This piece bolts a 25 kg servo motor to its machine and holds the front bearing. Datum: the mounting face, z = 0, positive towards the shaft end.

- Machine: pilot 130 j6, 3.4 high; four 12 mm holes on a 165 circle, on the diagonals.
- Bearing: 72 outside, from z −6 to −23, held against a shoulder behind it.
- Bearing cap: 94 across, its flange's underside at z −2, clear of this piece; four M4 screws at radius 41, first at 22.5°.
- Housing: face at z −14, bore 133 x 9 deep, dust-tight; eight M5 x 16 socket screws from the front at (±64.5, ±41) and (±41, ±64.5), nothing proud of the mounting face.
- Winding: behind z −29 within radius 43, behind z −25 further out.
- Outline within 150 square.
- Loads: 1840 N radial on the bearing, 660 N axial, 87 N m.
- Up to 125 °C; 3,000 a year.

The bearing seat, pilot and housing spigot must share one axis, and the rest only has to join them stiffly. That suits a casting with turned seats. The plate is 14 mm thick, so I choose gravity die casting in A356, with 1 mm of stock on machined faces.

Eight pockets, 9 mm deep, sink the M5 heads below the mounting face and leave 5 mm under each. They break out at the edges, so the die needs no thin walls there. At 76 mm radius, 87 N m is only about 140 N a screw.

Between bearing hub and rim, a 5 mm web with eight ribs saves metal. Bosses behind it give the cap's screws 10 mm of thread. The bearing presses on its seat with 1840 / (72 × 17) = 1.5 MPa. The cap's seat lies at z −2.2, so the cap clamps the bearing and not the flange. An O-ring groove in the 8 mm spigot seals the housing.

CAD program (CadQuery, mm):

```python
"""Front flange."""

from math import cos, radians, sin, sqrt, tan
import cadquery as cq

LEAD = 0.5  # lead-in chamfer
ROOT = 0.5  # radius at turned shoulders
SLIP = 0.06  # off spigots
POUR_STOCK = 1
CLEAR = {3: 3.4, 4: 4.5, 5: 5.5}  # clearance holes
PITCH = {3: 0.5, 4: 0.7, 5: 0.8, 6: 1.0, 12: 1.75}
FLANGE, FLANGE_T, FLANGE_CORNER, FLANGE_EDGE = 143.5, 14, 11, 2
PILOT_D, PILOT_H = 130, 3.4
BOLT_CIRCLE, BOLT_HOLE = 165, 12
POCKET_DEPTH, POCKET_FROM, POCKET_TO, POCKET_CORNER, POCKET_BLEND = 9, 26.5, 50, 5, 1.5
FLANGE_WEB_FRONT, FLANGE_WEB_BACK, FLANGE_RIM_R, FLANGE_HUB_R, FLANGE_HUB_END, FLANGE_RIB = -3, -8, 61, 42, -26.5, 3.5
FLANGE_LIP_D = 63  # the shoulder behind the bearing's outer ring
CAP_D = 94
CAP_FRONT = 3
CAP_T = 5
CAP_GAP = 0.2
CAP_SCREW_R = 41
CAP_THREAD = 10
CAP_BOSS = (9, 9)
CAP_SEAT = CAP_FRONT - CAP_T - CAP_GAP
TIE = (64.5, 41)  # the eight body screws
SPIGOT_D = 133
SPIGOT_L = 8
SEAL_AT = 3.5
SEAL_W = 2.15
SEAL_DEPTH = 1.2
FRONT_BEARING = (35, 72, 17, 46.5)
FRONT_BEARING_X = -6


def polar(r, angle):
    return r * cos(radians(angle)), r * sin(radians(angle))


def eightfold(a, b):
    """A point, and its seven images in a square's lines of symmetry."""
    return [(sx * u, sy * v) for u, v in ((a, b), (b, a)) for sx in (1, -1) for sy in (1, -1)]


def square(side):
    return [(sx * side / 2, sy * side / 2) for sx, sy in ((1, 1), (-1, 1), (-1, -1), (1, -1))]


TIES = eightfold(*TIE)
BOLTS = square(BOLT_CIRCLE / sqrt(2))
CAP_SCREWS = [polar(CAP_SCREW_R, a + 22.5) for a in range(0, 360, 90)]


def outline(points):
    """A polygon; a third number rounds that corner."""
    corners = [p[:2] for p in points]
    sketch = cq.Sketch().polygon([*corners, corners[0]])
    for u, v, radius in (p for p in points if len(p) > 2):
        sketch = sketch.vertices(cq.selectors.NearestToPointSelector((u, v, 0))).fillet(radius).reset()
    return sketch


def turned(points):
    """Half a section, as radius and z, revolved."""
    return cq.Workplane("XZ").placeSketch(outline(points)).revolve(360, (0, 0, 0), (0, 1, 0))


def blind_hole(d, depth):
    """A tapped hole from z = 0 down: the thread at its major diameter, then the tap drill and its point."""
    core, drilled = (d - PITCH[d]) / 2, depth + 2 * PITCH[d]
    return turned([(0, 0), (d / 2, 0), (d / 2, -depth), (core, -depth), (core, -drilled), (0, -drilled - core * tan(radians(20)))])


def spigot_profile(face, way, d=SPIGOT_D - SLIP, length=SPIGOT_L):
    """A turned spigot from its tip to the face that it seats on, and out; way: the side of the face that it stands on."""
    r, tip = d / 2, face + way * length
    return [(r - LEAD, tip), (r, tip - way * LEAD), (r, face, ROOT), (FLANGE / sqrt(2), face)]


def seal_groove(z, sealed=SPIGOT_D, inside=False):
    """For an O-ring at z that seals on this diameter; inside: the groove lies in a bore."""
    way = 1 if inside else -1
    root, mouth = sealed / 2 + way * SEAL_DEPTH, sealed / 2 - way
    return [(root, z - SEAL_W / 2), (mouth, z - SEAL_W / 2), (mouth, z + SEAL_W / 2), (root, z + SEAL_W / 2)]


FRONT_BEARING_END = FRONT_BEARING_X - FRONT_BEARING[2]
FLANGE_FACE = [(PILOT_D / 2 - LEAD, PILOT_H), (PILOT_D / 2, PILOT_H - LEAD), (PILOT_D / 2, 0, ROOT), (FLANGE / sqrt(2), 0)]
FLANGE_BORE = [
    (CAP_D / 2 + 1, CAP_SEAT), (FRONT_BEARING[1] / 2 + LEAD, CAP_SEAT), (FRONT_BEARING[1] / 2, CAP_SEAT - LEAD), (FRONT_BEARING[1] / 2, FRONT_BEARING_END, ROOT),
    (FLANGE_LIP_D / 2 - 1, FRONT_BEARING_END)]
FLANGE_SEAL = seal_groove(-FLANGE_T - SEAL_AT)


def breaks_out(edge):
    """Whether this is an upright edge of a pocket, at the side of the plate."""
    center = edge.Center()
    near, far = sorted((abs(center.x), abs(center.y)))
    return center.z > -POCKET_DEPTH and abs(edge.tangentAt(0).z) > 0.9 and far > FLANGE / 2 - 1 and near < POCKET_TO + 1


def flange_casting():
    """As it leaves the die, which parts at the back of the plate."""
    back, tip, seat, lip = -FLANGE_T - POUR_STOCK, -FLANGE_T - SPIGOT_L - POUR_STOCK, FRONT_BEARING[1] / 2 - POUR_STOCK, FLANGE_LIP_D / 2
    thickness = FLANGE_T + 2 * POUR_STOCK
    blank = cq.Sketch().rect(FLANGE, FLANGE).vertices().fillet(FLANGE_CORNER).reset()
    part = cq.Workplane("XY", origin=(0, 0, back)).placeSketch(blank).extrude(thickness, taper=1)
    # Pockets for the body screws, open to the edge
    apex, past = FLANGE / 2 - (POCKET_TO - POCKET_FROM), 4
    pocket = (
        cq.Workplane("XY", origin=(0, 0, -POCKET_DEPTH))
        .placeSketch(outline([(apex, POCKET_TO, POCKET_CORNER), (FLANGE / 2 + past, POCKET_FROM - past), (FLANGE / 2 + past, POCKET_TO)]))
        .extrude(POCKET_DEPTH + 2, taper=-2)
    )
    for turn in range(0, 360, 90):
        for side in (pocket, pocket.mirror("XZ")):
            part = part.cut(side.rotate((0, 0, 0), (0, 0, 1), turn))
    # Blends where they break out, and round the front edge
    part = part.edges().filter(breaks_out).fillet(POCKET_BLEND)
    plate = (
        cq.Workplane("XY", origin=(0, 0, back))
        .placeSketch(blank)
        .extrude(thickness)
        .faces(">Z")
        .edges()
        .fillet(FLANGE_EDGE + POUR_STOCK)
    )
    part = part.intersect(plate)
    # Cored mounting holes
    for x, y in BOLTS:
        part = part.cut(cq.Workplane(obj=cq.Solid.makeCone(BOLT_HOLE / 2 - 1.8, BOLT_HOLE / 2 - POUR_STOCK, thickness, cq.Vector(x, y, back))))
    # Pilot, web, bearing hub and spigot
    part = part.cut(cq.Workplane("XY").circle(FLANGE_RIM_R + 2).extrude(FLANGE, both=True))
    part = part.union(turned([
        (lip, FRONT_BEARING_END + POUR_STOCK), (seat - 0.7, FRONT_BEARING_END + POUR_STOCK, 1), (seat, CAP_SEAT + POUR_STOCK), (CAP_D / 2 - 1, CAP_SEAT + POUR_STOCK), (CAP_D / 2, FLANGE_WEB_FRONT, 1),
        (FLANGE_RIM_R - 2, FLANGE_WEB_FRONT, 1), (FLANGE_RIM_R - 1, PILOT_H + POUR_STOCK), (PILOT_D / 2 + POUR_STOCK, PILOT_H + POUR_STOCK), (PILOT_D / 2 + POUR_STOCK + 0.2, POUR_STOCK),
        (SPIGOT_D / 2 + POUR_STOCK + 0.3, POUR_STOCK), (SPIGOT_D / 2 + POUR_STOCK + 0.3, back), (SPIGOT_D / 2 + POUR_STOCK, tip), (FLANGE_RIM_R + 1, tip), (FLANGE_RIM_R, FLANGE_WEB_BACK, 2),
        (FLANGE_HUB_R + 0.3, FLANGE_WEB_BACK, 2), (FLANGE_HUB_R - 0.7, FLANGE_HUB_END, 1.5), (lip + 0.3, FLANGE_HUB_END)]))
    # Eight ribs from the hub to the rim, and on four of them a boss for a screw of the cap
    ribs = (
        cq.Workplane(cq.Plane((0, 0, FLANGE_WEB_BACK + 1), (1, 0, 0), (0, 0, -1)))
        .polarArray((FLANGE_HUB_R + FLANGE_RIM_R) / 2, 22.5, 360, 8)
        .rect(FLANGE_RIM_R - FLANGE_HUB_R + 5, FLANGE_RIB + 0.5)
        .extrude(FLANGE_T + FLANGE_WEB_BACK + 3.5, taper=2)
    )
    part = part.union(ribs)
    for x, y in CAP_SCREWS:
        boss = cq.Solid.makeCone(CAP_BOSS[0] / 2 - 0.4, CAP_BOSS[0] / 2, CAP_BOSS[1] + 1, cq.Vector(x, y, FLANGE_WEB_BACK - CAP_BOSS[1]))
        part = part.union(cq.Workplane(obj=boss))
    return part


far, spigot = FLANGE / sqrt(2), spigot_profile(-FLANGE_T, -1)
# Turned: pilot and mounting face, spigot with its seal groove, bearing seat
part = (
    flange_casting()
    .cut(turned([(0, PILOT_H), *FLANGE_FACE, (far, PILOT_H + 2), (0, PILOT_H + 2)]))
    .cut(turned([(FLANGE_RIM_R, spigot[0][1]), *spigot, (far, FLANGE_HUB_END), (FLANGE_RIM_R, FLANGE_HUB_END)]))
    .cut(turned(FLANGE_SEAL))
    .cut(turned([(0, PILOT_H), (FLANGE_BORE[0][0], PILOT_H), *FLANGE_BORE, (0, FLANGE_BORE[-1][1])]))
)
part = (
    part.copyWorkplane(cq.Workplane("XY", origin=(0, 0, PILOT_H)))
    .pushPoints(BOLTS)
    .hole(BOLT_HOLE)
    .pushPoints(TIES)
    .hole(CLEAR[5])
)
cap_hole = blind_hole(4, CAP_THREAD)
for x, y in CAP_SCREWS:
    part = part.cut(cap_hole.translate((x, y, CAP_SEAT)))

result = part
```
